A fingertip on the breaker's cover must be able to trip it, for testing. Design the button.

Datum: the button's axis at the cover's inner face; the second direction runs toward the trip bar. The cover is 3 mm thick with a 6.9 mm hole. The bar, 5.2 mm wide here, crosses 5.5 mm from the axis and 11 mm down, and reaches some 3 mm above that and 5 below. The leg to push is beyond it: its tip is 11.9 mm from the axis and 7.6 mm down, and must be pushed 1.4 mm straight down. A light spring, 4 mm across, stands under the button and lifts it.

Under the cover hangs a guide channel, 22.5 deep and open toward the axis. At its lower end it is 5.7 wide and its far wall is 17.35 mm from the axis; 0.6 degrees of draft bring these down to 5.2 and 17.1 at the cover. Expect 20 N from a finger. Arcs burn elsewhere in the case, and the button must be easy to see. One each in 3,000 breakers a year.

Near arcs and in a bright colour, melamine suits: it is hard, resists arcing and takes yellow. It is compression moulded, parted at the flange.

The button is 6.5 mm across and stands 1.2 mm above the cover. Its full 1.4 mm stroke ends 0.2 below flush, so a fingertip must press on purpose. An 8.5 mm flange stops it against the cover, with a pocket 2 mm deep beneath for the spring.

The leg lies beyond the bar, so an arm 5 wide and 3 thick reaches over it. Its toe starts 10.5 mm from the axis and comes down 7.6 mm, to rest on the leg's tip.

Pushing so far off the axis tips the button: 20 N x 11.9 mm. A stem 21 mm long leans on the channel's far wall, and the button on its hole, with about 11 N each, so the piece slides nearly straight. Stem and channel both have draft, so the play at that wall and to each side grows from 0.11 mm under the cover to 0.55 at the stem's tip. It lets the piece tip by up to 1.8 degrees, and the toe then lags by almost 0.4 mm: the button may end 0.6 below flush instead of 0.2, which a fingertip still reaches.

The part in FreeCAD (millimetres):

```python
"""Trip button. About its flange, which the trip spring holds up against the cover. Its arm reaches over the trip bar and pushes a leg straight down; its stem runs in the cover."""

import FreeCAD as App
import Part
from FreeCAD import Vector
from math import cos, radians, sin, tan

DRAFT = 0.6
CASE_DEPTH = 78
CASE_SPLIT = 64
CASE_WALL = 3
BUTTON_D = 6.5
TRIP_AT = (46, CASE_SPLIT)
TRIP_SWING = 12
BUTTON_LEG = 7
BUTTON_POCKET = 1
BUTTON_ARM, BUTTON_STEM = (2.5, 3), (13.7, 17, 21)      # half width and thickness; y from and to, and length
TRIP_LEG = 2
BUTTON_STROKE = BUTTON_LEG * sin(radians(TRIP_SWING)) + TRIP_LEG * cos(radians(TRIP_SWING)) - TRIP_LEG
TRIP_COIL = (4, 0.35)


def drafted(depth, x0, x1, y0, y1):
    """A moulded block that has these sizes at z = 0, and narrows downward."""
    d = depth * tan(radians(DRAFT))
    block = Part.makeWedge(x0, 0, y0, y0 + d, x0 + d, x1, depth, y1, y1 - d, x1 - d)
    return block.rotated(Vector(0, 0, 0), Vector(1, 0, 0), -90)


def cone(a, b, d):
    """A moulded boss or cored hole, d across at z = a, that narrows toward z = b."""
    height = abs(b - a)
    return Part.makeCone(d / 2, d / 2 - height * tan(radians(DRAFT)), height, Vector(0, 0, a), Vector(0, 0, b - a))


r, proud, (half, thick), (near, far, long) = BUTTON_D / 2, CASE_WALL + 1.2, BUTTON_ARM, BUTTON_STEM
toe = TRIP_AT[1] + TRIP_LEG + BUTTON_STROKE - CASE_DEPTH + CASE_WALL

button = Part.makeCone(r + 0.05, r, proud)
button = button.makeFillet(0.5, [e for e in button.Edges if e.CenterOfMass.z > proud - 0.01])

blocks = [drafted(-end, -half, half, start, far) for start, end in ((0, -thick), (near - 3.2, toe), (near, -long))]
p = button.multiFuse([cone(0, -thick, BUTTON_D + 2)] + blocks).removeSplitter()
p = p.cut(cone(-thick, -BUTTON_POCKET, TRIP_COIL[0] + 0.4))

result = p.removeSplitter()
Part.show(result)
```
